Closes the battery well on the back of an exercise console; the owner takes it off to change four D cells.

The well is 148 x 76 mm at its floor and, with its draft, 149.3 x 77.3 mm at its mouth, which lies in a flat face. Measure from its centre. Screw bosses with 3.4 mm pilots for 4.2 mm tapping screws lie 83.5 mm to the left and right. The flat face is 188 mm wide, with 4 mm rounded edges. A mounting plate begins 47 mm below the centre and a bracket 44 mm above it. The cells, 34.2 mm across and 61.5 mm long, lie in two rows of two, end to end, with the rows' axes 17.65 mm above and below the centre. Their tops are 2.3 mm below the face. The face looks forward and down at 45 degrees, so the cells, 140 g each, tend to slide out of the well. They must not jump out of their contacts when the machine is rolled about or shaken by hard striding. 20,000 a year.

A flat plate does most of this job. It is 180 x 83 mm and 2.5 mm thick, so it laps the well's mouth by 2.8 mm above and below, and fits between plate and bracket. At the sides it reaches past the bosses, where two 4.5 mm holes take the screws.

The cells are what a plain plate would leave loose, since they could rise 2.3 mm. Two ribs on the inside, one over each row, reach 2.1 mm into the well and leave 0.2 mm above the cells. They hold the cells down without pressing on them, so the screws close easily. Where the contacts don't hold them up, the cells lie on the ribs with 4 N in all, which bows the plate by about 1 mm. Each rib is 123 mm long, the length of two cells, and 1.4 mm wide at its edge, thin enough not to leave a sink mark outside.

The door is moulded in ABS like a lid, with draft on all edges, a 1 mm rounding outside and no slides.

The part in CadQuery (millimetres):

```python
"""Battery door."""

from math import radians, tan
import cadquery as cq

WALL = 2.5
SCREW_HOLE = 4.5
END_PLAY = 0.2
CONSOLE_BACK = -78
BATTERY_WELL = (148, 76)
BATTERY_FLOOR = -40
DOOR_SCREW_X = 83.5
CELL = (34.2, 61.5)


def rib(length, low, high, width=1.8):
    """A drafted rib along x, its free edge at low."""
    spread = abs(high - low) * tan(radians(0.7))
    return (
        cq.Workplane("XY", origin=(0, 0, low))
        .rect(length, width)
        .workplane(offset=high - low)
        .rect(length + 2 * spread, width + 2 * spread)
        .loft(ruled=True)
    )


CELL_ROW, CELL_Z = CELL[0] / 2 + 0.55, 1.5 + CELL[0] / 2

door = (
    cq.Workplane("XY")
    .sketch()
    .rect(2 * (DOOR_SCREW_X + 6.5), BATTERY_WELL[1] + 7)
    .vertices()
    .fillet(8)
    .finalize()
    .extrude(WALL, taper=5)
    .faces(">Z")
    .edges()
    .fillet(1)
    .faces(">Z")
    .workplane(origin=(0, 0, 0))
    .pushPoints([(-DOOR_SCREW_X, 0), (DOOR_SCREW_X, 0)])
    .hole(SCREW_HOLE)
)

# they keep the cells down
cell_rib = rib(2 * CELL[1], CELL_Z + CELL[0] / 2 + END_PLAY + CONSOLE_BACK - BATTERY_FLOOR, 1, 1.4)
for y in (-CELL_ROW, CELL_ROW):
    door = door.union(cell_rib.translate((0, y, 0)))

result = door
```
